We need the piece that closes the back of an open load tray on a small cart. A 22 kg can rides in the tray and may push against the back with its full weight, 216 N, when the cart jerks.

Take the tray's rear outer face and its centreline as datum. Two side rails, 266 mm apart over their outer faces, lie on top of this piece with ledges 3 mm thick and 55 mm wide. Each is screwed down with two M4 screws, 18 and 40 mm from the rear face and 116 and 94 mm from the centreline.

The buyer adds his own fittings: a lamp with M4 screws in the upright face, 118 mm either side of centre and 30 mm above the underside, and a strap with M5 screws in the floor, 12 and 27 mm from the rear face and 50 and 57 mm left of centre. It lives outdoors. One a year.

The piece needs a floor under the side rails and a wall behind the can, which is an angle. I saw 266 mm from 55 x 55 x 3 mm aluminium 6061-T6, drill it in a jig and leave it bare, since this alloy stands the weather. For one piece, stock angle needs no bending and no tool.

The 55 mm floor leg matches the side ledges and leaves 15 mm beyond the centres of the inner screws. The wall is checked as a plate held at its foot, with the can pushing at its top edge: 216 N x 52 mm / (266 x 3² / 6) = 28 MPa, far below what this alloy bears.

The four corner holes are 4.5 mm for M4. The lamp's two holes are 5 mm, which leaves its M4 screws a little room to shift, and the strap's two are 5.5 mm for M5.

The part in OpenSCAD (millimetres):

```openscad
// Rear rail.

$fn = 96;

M4_HOLE = 4.5;
M5_HOLE = 5.5;
TRAY_W = 266;
ANGLE = 55;
ANGLE_T = 3;
TRAY_Z = 256;
CORNER_HOLES = [[18, 116], [40, 94]];
REAR_WALL_HOLES = [[118, 286]];
REAR_LEDGE_SCREW = [12, -50];
REAR_LEDGE_HOLE = [27, -57];
SIDES = [-1, 1];
eps = 0.01;

module angle_section() {
    square([ANGLE, ANGLE_T]);
    square([ANGLE_T, ANGLE]);
}

// Each hole is [x, across, diameter].
module drill(holes) {
    for (h = holes)
        translate([h[0], h[1], 0])
            cylinder(d = h[2], h = 2 * (ANGLE_T + eps), center = true);
}

module rail(length, ledge, wall) {
    difference() {
        rotate([90, 0, 90])
            linear_extrude(height = length, center = true)
                angle_section();
        drill(ledge);
        rotate([90, 0, 0])
            drill(wall);
    }
}

wall = [for (h = REAR_WALL_HOLES, s = SIDES) [s * h[0], h[1] - TRAY_Z, 5]];
spare = [REAR_LEDGE_SCREW, REAR_LEDGE_HOLE];

ledge = concat(
    [for (h = CORNER_HOLES, s = SIDES) [s * h[1], h[0], M4_HOLE]],
    [for (h = spare) [h[1], h[0], M5_HOLE]]
);

rail(TRAY_W, ledge, wall);
```
